- Hangs the right side of a 1U enclosure on a 19-inch rack post.
- Datum: x = 0 at the box's mid-width, y = 0 at its front edge, z = 0 underneath.
- Rack: ear ends at x 241.3; screw centres at x 232.55, z 6.0 and 37.7, for EIA-310 slots of 10 x 6.5.
- Box wall: x 222.0 to 223.5. A slit from y 126.5 to 132.5, open at the top, lets the ear through. Countersunk 4.5 mm holes at y 143 and 199, z 24.5, take M3 x 6 screws from outside.
- Inside the wall, a rail ends at z 18.0, the lid is at 42.5, and a drawer passes at x 216.
- With the drawer out, loaded and pushed down, each bracket takes a nose-down moment of 6 N m.
- It also earths the box to the rack.
- 5,000 a year, plus as many of the opposite hand.

The ear must twist the 6 N m into the wall through whatever height the slit leaves. Between rail and lid I get a leg from z 18.5 to 42, so 23.5 mm. In 3.04 mm steel the shear is about 6000 / (0.3 x 23.5 x 3.04²) = 92 MPa, below the 115 or so at which DC01 yields in shear. At 2 mm it would be over 200.

The bracket is an L. The leg lies inside the wall from y 127 to 210, long enough for both screws, and stays 2.9 mm clear of the drawer. The leg's threads are tapped M3 straight into the steel and countersunk to 4 mm, because the screw heads reach through the thin wall. Outside the wall the ear widens to the full 43.7 mm for both rack slots, with 3 mm corners.

With both hands cut from one flat blank, the volume pays for a pierce-and-blank die. The bend follows, then tapping and powder coat, masked where it earths.

The part in FreeCAD (millimetres):

```python
"""Right bracket."""

import math

import FreeCAD as App
import Part
from FreeCAD import Vector

WIDTH = 447
HEIGHT = 43.7
SHEET_T = 1.52
INSIDE = WIDTH / 2 - SHEET_T
PLAY = 0.5
ROLLER_D = 13
RAIL_H = 3
RAIL_LOW = SHEET_T + ROLLER_D + PLAY
RAIL_TOP = RAIL_LOW + RAIL_H
RACK_W, RACK_HOLES, RACK_PITCH, RACK_SLOT = 482.6, 465.1, 31.75, (10, 6.5)
EAR_T, EAR_R, EAR_Y, EAR_CORNER = 3.04, 2, 127, 3
LEG_END, LEG_LOW, LEG_TOP = 210, RAIL_TOP + PLAY, 42  # leg inside the wall, above the rail
LEG_SCREW_YS = (143, 199)
LEG_SCREW_Z = 24.5
LEG_SINK = 4
LEG_SCREW_D = 3


def bend_arc(centre, radius):
    """The quarter arc of the bend, from its -x end to its -y end."""
    d = radius * math.sqrt(0.5)
    return Part.Arc(
        centre + Vector(-radius, 0, 0),
        centre + Vector(-d, -d, 0),
        centre + Vector(0, -radius, 0),
    ).toShape()


def slot(x, z):
    """A rack slot through the ear, centred at x and z."""
    length, width = RACK_SLOT
    r = width / 2
    a = length / 2 - r
    centre = Vector(x, EAR_Y, z)
    p1 = centre + Vector(-a, 0, -r)
    p2 = centre + Vector(a, 0, -r)
    p3 = centre + Vector(a, 0, r)
    p4 = centre + Vector(-a, 0, r)
    wire = Part.Wire([
        Part.LineSegment(p1, p2).toShape(),
        Part.Arc(p2, centre + Vector(a + r, 0, 0), p3).toShape(),
        Part.LineSegment(p3, p4).toShape(),
        Part.Arc(p4, centre + Vector(-a - r, 0, 0), p1).toShape(),
    ])
    return Part.Face(wire).extrude(Vector(0, EAR_T, 0))


ear_x = INSIDE + EAR_R + PLAY

bend = Vector(INSIDE + EAR_R, EAR_Y + EAR_T + EAR_R, LEG_LOW)
front = Part.makePolygon([
    Vector(bend.x, EAR_Y, LEG_LOW),
    Vector(ear_x, EAR_Y, LEG_LOW),
    Vector(ear_x, EAR_Y + EAR_T, LEG_LOW),
    Vector(bend.x, EAR_Y + EAR_T, LEG_LOW),
])
side = Part.makePolygon([
    Vector(INSIDE, bend.y, LEG_LOW),
    Vector(INSIDE, LEG_END, LEG_LOW),
    Vector(INSIDE - EAR_T, LEG_END, LEG_LOW),
    Vector(INSIDE - EAR_T, bend.y, LEG_LOW),
])
profile = Part.Wire(
    front.Edges + [bend_arc(bend, EAR_R)] + side.Edges + [bend_arc(bend, EAR_R + EAR_T)]
)
leg = Part.Face(profile).extrude(Vector(0, 0, LEG_TOP - LEG_LOW))

ear = Part.makeBox(RACK_W / 2 - ear_x, EAR_T, HEIGHT, Vector(ear_x, EAR_Y, 0))
corners = [
    e for e in ear.Edges
    if e.BoundBox.XMin > RACK_W / 2 - 0.01 and e.BoundBox.YLength > EAR_T / 2
]
ear = ear.makeFillet(EAR_CORNER, corners)
for dz in (-RACK_PITCH / 2, RACK_PITCH / 2):
    ear = ear.cut(slot(RACK_HOLES / 2, HEIGHT / 2 + dz))

bracket = leg.fuse(ear).removeSplitter()
for y in LEG_SCREW_YS:
    top = Vector(INSIDE, y, LEG_SCREW_Z)
    down = Vector(-1, 0, 0)
    bracket = bracket.cut(Part.makeCylinder(LEG_SCREW_D / 2, EAR_T, top, down))  # tapped M3
    bracket = bracket.cut(Part.makeCone(LEG_SINK / 2, 0, LEG_SINK / 2, top, down))

result = bracket
Part.show(result)
```
